We need the plate that joins a small milling machine to an optical bench. The bench has M6 holes on a 25 mm grid. The machine's bed, 270 x 95 mm, sits centred on the plate. Measured from that centre, it is held by four M8 screws on 248 x 72 mm, which reach 9 mm below the bed, and placed by two 6 mm dowels at 120 mm to either side on the long centreline, which reach 8 mm down.

A key must reach the bench screws with the bed in place. Bed and machine weigh about 7 kg, and the plate may add 5 kg at most. There is room for 360 x 210 mm. The bed must not be twisted when it is bolted down. The laboratory is dry. Our mill takes parts up to 300 mm. Ten a year.

The bench screws have to lie outside the bed and on the grid. 300 x 125 mm, twelve by five pitches, puts them 15 mm beyond its edges, so a 10 mm screw head leaves 10 mm for the key. With 12.5 mm of plate outside the holes, the outline becomes 325 x 150 mm.

That is too long for the mill. The plate is laser-cut from 10 mm S235, drilled in a jig and ground on both sides to 9.8 mm, so that the bed is bolted to a flat face. It weighs 325 x 150 x 9.8 x 7.85e-6 = 3.75 kg.

The M8 threads run through the full 9.8 mm and take the 9 mm that the screws reach. The two dowel holes are reamed 0.02 mm under size, so the pins stay in the plate when the bed is lifted off. The corners have a 6 mm radius.

CAD program (FreeCAD, mm):

```python
"""Base plate."""

import FreeCAD as App
import Part
from FreeCAD import Vector

CLEARANCE = {1.6: 1.8, 2: 2.4, 2.5: 2.9, 3: 3.4, 4: 4.5, 6: 6.6, 8: 9}
DOWEL_PRESS = -0.02
BASE_L, BASE_W, BASE_T, BASE_R = 325, 150, 9.8, 6  # 10 mm plate, ground on both sides
BENCH_PITCH = (300, 125)  # optical bench, M6 on a 25 grid
BED_SCREW_PITCH = (248, 72)
BED_DOWEL_D = 6
BED_DOWEL_PITCH = 240


def grid(dx, dy, z, centre=(0, 0)):
    """The corners of a rectangle; a side of 0 gives a pair."""
    return sorted({(centre[0] + i * dx / 2, centre[1] + j * dy / 2, z) for i in (-1, 1) for j in (-1, 1)})


def holes(mouths, d):
    """Cylinders that cut through the plate, down from their mouths."""
    return [Part.makeCylinder(d / 2, BASE_T, Vector(*mouth), Vector(0, 0, -1)) for mouth in mouths]


BENCH_HOLES = holes(grid(*BENCH_PITCH, BASE_T), CLEARANCE[6])
BASE_THREADS = holes(grid(*BED_SCREW_PITCH, BASE_T), 8)
BASE_DOWELS = holes(grid(BED_DOWEL_PITCH, 0, BASE_T), BED_DOWEL_D + DOWEL_PRESS)

plate = Part.makeBox(BASE_L, BASE_W, BASE_T, Vector(-BASE_L / 2, -BASE_W / 2, 0))
corners = [e for e in plate.Edges if abs(e.CenterOfMass.z - BASE_T / 2) < 0.01]
plate = plate.makeFillet(BASE_R, corners)
plate = plate.cut(BENCH_HOLES + BASE_THREADS + BASE_DOWELS)

result = plate
Part.show(result)
```
